- Joins a motor to the pinion shaft of an exoskeleton's joint drive; the holding brake acts through it too.
- Distances run from the outer face of the pinion's bearing.
- Pinion shaft: 8 mm, ends at 12 mm, with a flat 3.4 mm from its axis from 3 mm on.
- Motor shaft: 8 mm, same flat, comes from the other side and ends at 14 mm. The motor's face is at 32 mm.
- Bearing: the inner ring ends at 11.5 mm diameter, the outer begins at 11.9. The inner ring needs an axial stop here.
- The motor's mount is centred in the bore of the pinion's bearings. Its tunnel is 16.6 mm wide up to 3 mm, then 18 mm.
- Two key holes of 5.5 mm in the tunnel wall, at 8 and 20 mm, on one side.
- 0.45 Nm peak, reversing, 8,290 rpm.
- 400 a year.

A jaw or bellows coupling has little room in an 18 mm tunnel. Its wind-up would hardly blur the brake's hold: through the 331:1 gearing, a degree here is 0.003 degrees at the joint. Since the mount lines up both shafts, I use a rigid sleeve, turned from 303 stainless, which cuts freely and needs no coating.

It is 26 mm long and 16 mm across, which leaves 1 mm round it. Each shaft enters 12 mm, with 2 mm between their ends. The bore is 8.02 mm with a lead-in at both mouths.

The first 3.5 mm is turned down to 11 mm diameter. This nose stops the bearing's inner ring without touching the outer one, and the full diameter begins only beyond the narrow mouth of the tunnel.

Two M4 set screws sit at 8 and 20 mm, under the key holes, each on a flat. To slip, a shaft would have to push its screw outward. But a screw that reversing torque backs out by 0.6 mm frees its shaft, and the brake no longer holds the joint, so both screws take thread locker. The 4 mm wall gives them thread.

CAD program (CadQuery, mm):

```python
"""Coupling."""

import cadquery as cq

COUPLING_LONG = 26
SET_SCREWS = (8, 20)


def turned(profile):
    """A body of revolution about Z from (radius, z) points."""
    return cq.Workplane("XZ").polyline(profile).close().revolve(360, (0, 0, 0), (0, 1, 0))


def seat(d, deep):
    """A fitting bore with its lead-in."""
    return [(0, 0), (d / 2 + 0.4, 0), (d / 2, 0.4), (d / 2, deep), (0, deep)]


COUPLING = [(5.5, 0), (5.5, 3.5), (8, 3.5), (8, COUPLING_LONG)]
COUPLING_BORE = 8.02

bore = turned(seat(COUPLING_BORE, COUPLING_LONG / 2))
screws = (
    cq.Workplane("YZ", origin=(8, 0, 0))
    .pushPoints([(0, z) for z in SET_SCREWS])
    .circle(4 / 2)
    .extrude(-6)
)

result = (
    turned([(0, 0), *COUPLING, (0, COUPLING_LONG)])
    .cut(bore)
    .cut(bore.rotate((0, 0, 0), (0, 1, 0), 180).translate((0, 0, COUPLING_LONG)))
    .cut(screws)
)
```
